- Small toothed wheel on a gearbox shaft, which drives the tool rotation of a robot.
- 400 a year, in a closed belt chamber.
- Distances start at the gearbox's face.
- Shaft: 16 mm, 36 long. Key 5 wide, from 10 to 34; its top is 10 from the axis.
- Belt: 25 AT5/420, running from 10 to 35, to a wheel of 60 teeth without flanges. The ratio is 15:7.
- Two guide discs, 50 across and 2 thick, hold the belt in; each takes three M3 screws on a 24 circle. The nearer disc lies from 7 to 9.
- A fixed cover stands at 41.
- Peak belt pull 754 N, in both directions; 430 rpm.
- The belt is slipped on from the free end.

The ratio gives 28 teeth, 43.3 across the tips. The wheel is turned from 6061-T6 bar, hobbed over its full length and tumbled; with separate discs, the hob runs out freely and the belt can go on before the outer disc.

It is 27 wide, from 9 to 36, and so leaves 1 beside the belt at each edge. Each face has three M3 threads.

At peak the torque is 754 × 0.0223 = 16.8 N m. On the key that is 2,100 N over 24 × 2 mm, or 44 N/mm², which the aluminium carries. The keyway has 0.3 of room over the key.

Two M4 set screws stop the wheel from sliding and rocking as the pull reverses: one bears on the key, the other on the shaft at 90°. Seven tooth pitches are exactly 90°, so both enter through the middle of a groove and no tooth is cut through.

The part in build123d (millimetres):

```python
"""Gearbox pulley. Z = 0 is its end toward the gearbox, 9 from the gearbox's face; +Z runs to the shaft's free end."""

import math
from build123d import *

PITCH = {3: 0.5, 4: 0.7, 5: 0.8, 6: 1, 8: 1.25, 14: 2}
KEY_ROOM = 0.3
THREAD = {3: 7, 4: 9.5, 5: 11, 6: 13, 8: 18.5}  # depth of blind threads
GEARBOX = dict(body=70, pilot=52, circle=62, screw=5, shaft=16, reach=36, key=(5, 10, 34), gears=47, length=80, ratio=7)
BELT_PITCH = 5
PITCH_LINE = 0.61
BELT_TOOTH, TOOTH_TIP, TOOTH_FLANK = 1.2, 2.5, 25
GROOVE_PLAY, GROOVE_EDGE = 0.02, 0.3  # AT5 zero-backlash grooves: the belt's tooth bears on the floor and on both flanks
MODULE = BELT_PITCH / math.pi
J4_DRIVE = dict(small=28, large=60, length=420, width=25)
BELT_ROOM = 1
SET_SCREW_ANGLES = (0, 90)
FLANGE_CIRCLE = 24
DOWN = (Align.CENTER, Align.CENTER, Align.MAX)
FLIP = Rot(180, 0, 0)
CUT = Mode.SUBTRACT


def slope(degrees):
    return math.tan(math.radians(degrees))


def polar(radius, degrees, x=0, y=0):
    return x + radius * math.cos(math.radians(degrees)), y + radius * math.sin(math.radians(degrees))


def bolt_circle(count, diameter, x=0):
    """Evenly spaced points, the first half a step off the X axis."""
    return [polar(diameter / 2, (k + 0.5) * 360 / count, x) for k in range(count)]


def above(z, points):
    """Places for holes and screws that enter a face from above."""
    return [Pos(x, y, z) for x, y in points]


def below(z, points):
    return [Pos(x, y, z) * FLIP for x, y in points]


def tapped(size, depth=None):
    """A blind thread, drilled two pitches deeper."""
    depth = depth or THREAD[size]
    Cylinder(size / 2, depth, align=DOWN, mode=CUT)
    Cylinder(tap_drill(size) / 2, depth + 2 * PITCH[size], align=DOWN, mode=CUT)


def tap_drill(size):
    return round(size - PITCH[size] + 0.01, 1)


def bored(diameter, depth):
    Cylinder(diameter / 2, depth, align=DOWN, mode=CUT)


def tip_radius(teeth):
    return MODULE * teeth / 2 - PITCH_LINE


def belt_tooth(play=0):
    """The corners of an AT5 tooth, as (along the belt, inward from its pitch line); it starts within the belt's back."""
    tip, height = (TOOTH_TIP + play) / 2, BELT_TOOTH + PITCH_LINE / 2
    root = tip + height * slope(TOOTH_FLANK)
    return [(-root, PITCH_LINE / 2), (root, PITCH_LINE / 2), (tip, PITCH_LINE + BELT_TOOTH), (-tip, PITCH_LINE + BELT_TOOTH)]


def pulley_teeth(teeth):
    """The section of an AT5 pulley, with a groove on the X axis."""
    with BuildSketch() as wheel:
        Circle(tip_radius(teeth))
        with PolarLocations(MODULE * teeth / 2, teeth):
            Polygon(*[(-depth, along) for along, depth in belt_tooth(GROOVE_PLAY)], align=None, mode=CUT)
        fillet([v for v in wheel.vertices() if math.hypot(v.X, v.Y) > tip_radius(teeth) - 0.01], GROOVE_EDGE)
    return wheel.sketch


def keyway_top(motor):
    """From the shaft's axis to the top of its DIN 6885 key."""
    return motor["shaft"] / 2 + 0.4 * motor["key"][0]


def pulley_width(drive):
    return drive["width"] + 2 * BELT_ROOM


def set_screw_places(drive, radii=None):
    """On the key and in the groove nearest a quarter turn from it; at the pulley's rim, or at these radii."""
    radii, pitch = radii or [tip_radius(drive["small"])] * 2, 360 / drive["small"]
    grooves = [round(angle / pitch) * pitch for angle in SET_SCREW_ANGLES]
    return [Rot(0, 0, angle) * Pos(radius, 0, pulley_width(drive) / 2) * Rot(0, 90, 0) for angle, radius in zip(grooves, radii)]


drive = J4_DRIVE
motor = GEARBOX

with BuildPart() as pulley:
    with BuildSketch():
        add(pulley_teeth(drive["small"]))
        Circle(motor["shaft"] / 2, mode=CUT)
        Rectangle(keyway_top(motor) + KEY_ROOM, motor["key"][0], align=(Align.MIN, Align.CENTER), mode=CUT)
    extrude(amount=pulley_width(drive))
    with Locations(above(pulley_width(drive), bolt_circle(3, FLANGE_CIRCLE)) + below(0, bolt_circle(3, FLANGE_CIRCLE))):
        tapped(3)
    with Locations(set_screw_places(drive)):
        bored(4, tip_radius(drive["small"]))

result = pulley.part
```
